Couples a gearmotor to the plastic disc that meters balls in a launcher.

Heights are from a plane 1 mm above the floor of the disc's bowl; the part may not go lower.

- Motor shaft: 8 mm with a flat, 7 mm across it, pointing up and ending at 11.5 mm.
- Disc: its seat is at 12 mm. It has holes for four M3 screws on an 8.5 mm radius, and a skirt with a 24.3 mm bore that comes down round this part.
- A 7 mm hole in the bowl's wall gives a tool access from the side, 5.5 mm up, before the disc goes on.
- Torque up to 3.5 N m, in both directions, since the motor reverses to clear jams.
- 3,000 a year.

Reversing torque on a plastic bore would soon wear it loose, so metal takes the shaft and the disc gets four screws. I turn the hub from 6061 bar, 24 mm across and 12 mm high, which fills the disc's skirt and just covers the shaft's end.

An M4 set screw bears on the flat, 5.5 mm up, in line with the access hole. If the edge of its tip takes all 3.5 N m at a 1.25 mm lever, it sees 2.8 kN. Seven millimetres of engaged thread bring that down to about 32 MPa in the aluminium. An 8 mm long screw then ends 1 mm below the surface, clear of the skirt.

The M3 threads stand at 45° to the set screw, which leaves 2.5 mm of metal between the holes. Each carries about 100 N. The bore is 8.02 mm with a small lead-in.

The part in build123d (millimetres):

```python
"""Feed hub. Takes the gearmotor's torque by an M4 set screw on the shaft's flat, and passes it on through four M3 screws.."""

import math
from build123d import *

SLIP = 0.02
FEED_MOTOR = (58, 40, 33, 18, 31.5, 52, 8, 15, 7, 13, 48, 30, 4)
FEED_HUB = (24, 12)
FEED_HUB_R = 8.5
FEED_SET_Z = 5.5


def tan(degrees):
    return math.tan(math.radians(degrees))


def polar(r, degrees, about=(0, 0)):
    return about[0] + r * math.cos(math.radians(degrees)), about[1] + r * math.sin(math.radians(degrees))


def peg(at, z0, z1, d, draft=0.0, on=Plane.XY):
    """A round boss or hole, d across at z0."""
    place, tall = Plane((*at, z0), x_dir=(1, 0, 0), z_dir=(0, 0, z1 - z0)), abs(z1 - z0)
    return on * (Solid.make_cone(d / 2, d / 2 - tall * tan(draft), tall, place) if draft else Solid.make_cylinder(d / 2, tall, place))


LEAD_IN = 0.5
DISC_SCREWS = [polar(FEED_HUB_R, 45 + 90 * k) for k in range(4)]

with BuildPart() as hub:
    Cylinder(FEED_HUB[0] / 2, FEED_HUB[1], align=(Align.CENTER, Align.CENTER, Align.MIN))
    chamfer(hub.edges().group_by(Axis.Z)[-1], LEAD_IN)
    Hole((FEED_MOTOR[6] + SLIP) / 2)
    with Locations(*DISC_SCREWS):
        Hole(1.5)
    add([peg((0, 0), 0, 0.4, FEED_MOTOR[6] + 0.8, 45), peg((0, FEED_SET_Z), 0, FEED_HUB[0], 4, on=Plane.YZ)], mode=Mode.SUBTRACT)

result = hub.part
```
